- Gives upthrust high in a wall-climbing pool cleaner: at least 0.75 N each.
- Sits in one end of a pod; the opposite end is its mirror image, and one piece should serve both.
- Datum: x from the module's middle, y into the cleaner from the wheel faces, z up from the floor (mm).
- Held on two pegs along y at (106, 148) and (96, 175). They measure 11.9 at y 4 and 11.2 at y 42.
- A stop in front ends at y 4; the cleaner's flank is at y 54.
- Pod end wall at y 4: x 128.5 at z 130, x 122 at z 186. Ceiling there: z 199.5 near the middle, z 195 at x 100.
- A fixed tongue lies under the float's foot: its top is at z 130.4, out to x 125, from y 31.8 to 45.
- A moving track passes below: its outside falls at 38° from radius 40 about (0, 154.7).
- Always under water in use, chlorinated; no other load.
- 100,000 a year.

The upthrust must last under water, so the cells have to be closed: EVA foam, expanded and cross-linked in a shut, heated mould.

The outline fills the corner between end wall, ceiling and track. Its long lower edge runs parallel to the track and stays 4 mm clear of it. Its foot, at z 131, clears the tongue by 0.8 mm. The section is about 3,100 mm² and the block 38 mm thick; less the peg holes that is some 110 cm³, which displaces 1.1 N of water. At about 150 kg/m³ the foam itself weighs 0.16 N, so 0.9 N is left to lift, above the 0.75 N asked.

To serve both ends, the block is symmetrical about its middle plane and simply turns over. The sides taper by 1.5° toward both faces, which suits a mould parted at the middle. Corners are rounded to 5 mm.

The holes are narrowest in the middle, at 10.7 mm, where the peg measures 11.5 mm. That 0.8 mm of squeeze holds the float without glue, and a lead-in at each end helps it onto the pegs.

CAD program (FreeCAD, mm):

```python
"""Float."""

import FreeCAD as App
import Part
from FreeCAD import Vector
from math import radians, sin, tan

DRAFT = 0.5
LEAD_IN = 0.5
FLOAT = [(101, 131), (124, 131), (116.5, 186), (22, 193.5)]
FLOAT_FRONT, FLOAT_BACK, FLOAT_CORNER_R = 4, 42, 5
FLOAT_PEGS = [(106, 148), (96, 175)]
PEG_D = 11
PEG_GRIP = 0.8
MOUNT_TOP = 54


def slope(angle):
    return tan(radians(angle))


def drawn(length, draft=DRAFT):
    """How far a drafted wall leans over a length."""
    return abs(length) * slope(draft)


def socket(d, floor, mouth, draft=DRAFT):
    """A drafted hole about Y, d across at its floor, with a lead-in at its mouth."""
    r, way = d / 2 + drawn(mouth - floor, draft), 1 if mouth > floor else -1
    axis = Vector(0, way, 0)
    wall = Part.makeCone(d / 2, r, abs(mouth - floor) - LEAD_IN, Vector(0, floor, 0), axis)
    lead_in = Part.makeCone(r, r + LEAD_IN, LEAD_IN, Vector(0, mouth - way * LEAD_IN, 0), axis)
    return wall.fuse(lead_in)


def float_outline(y, inset=0, splined=False):
    """The float's rounded outline at y, drawn in by inset; splined makes its corners and its two flanks splines."""
    corners = [Vector(x, 0, z) for x, z in FLOAT]
    scale = (FLOAT_CORNER_R - inset) / FLOAT_CORNER_R
    arcs = []
    for i, corner in enumerate(corners):
        to_last = (corners[i - 1] - corner).normalize()
        to_next = (corners[(i + 1) % len(corners)] - corner).normalize()
        middle = (to_last + to_next).normalize()
        half_angle = to_last.getAngle(to_next) / 2
        centre = corner + middle * (FLOAT_CORNER_R / sin(half_angle))
        reach = FLOAT_CORNER_R / tan(half_angle)
        points = [corner + to_last * reach, centre - middle * FLOAT_CORNER_R, corner + to_next * reach]
        arcs.append([centre + (p - centre) * scale + Vector(0, y, 0) for p in points])
    edges = []
    for i, arc in enumerate(arcs):
        bend = Part.Arc(*arc)
        side = Part.LineSegment(arc[2], arcs[(i + 1) % len(arcs)][0])
        if splined:
            bend = bend.toBSpline()
            if i % 2:
                side = side.toBSpline()
        edges += [bend.toShape(), side.toShape()]
    return Part.Wire(edges)


def make_float():
    """Trims the cleaner for climbing; the same either way round. Drawn about its middle plane: y = 0 here is y 23 in the pod."""
    half = (FLOAT_BACK - FLOAT_FRONT) / 2
    block = Part.makeLoft([float_outline(0, splined=True), float_outline(-half, drawn(half, 1.5))], True, True)
    rim = [e for e in block.Edges if abs(e.CenterOfMass.y + half) < 0.01]
    rim.sort(key=lambda e: e.CenterOfMass.z, reverse=True)
    block = block.makeChamfer(1.5, rim)
    peg_socket = socket(PEG_D + 2 * drawn(MOUNT_TOP - FLOAT_FRONT - half) - PEG_GRIP, 0, -half)
    for x, z in FLOAT_PEGS:
        block = block.cut(peg_socket.translated(Vector(x, 0, z)))
    return block.fuse(block.mirror(Vector(0, 0, 0), Vector(0, 1, 0))).removeSplitter()


result = make_float()
Part.show(result)
```
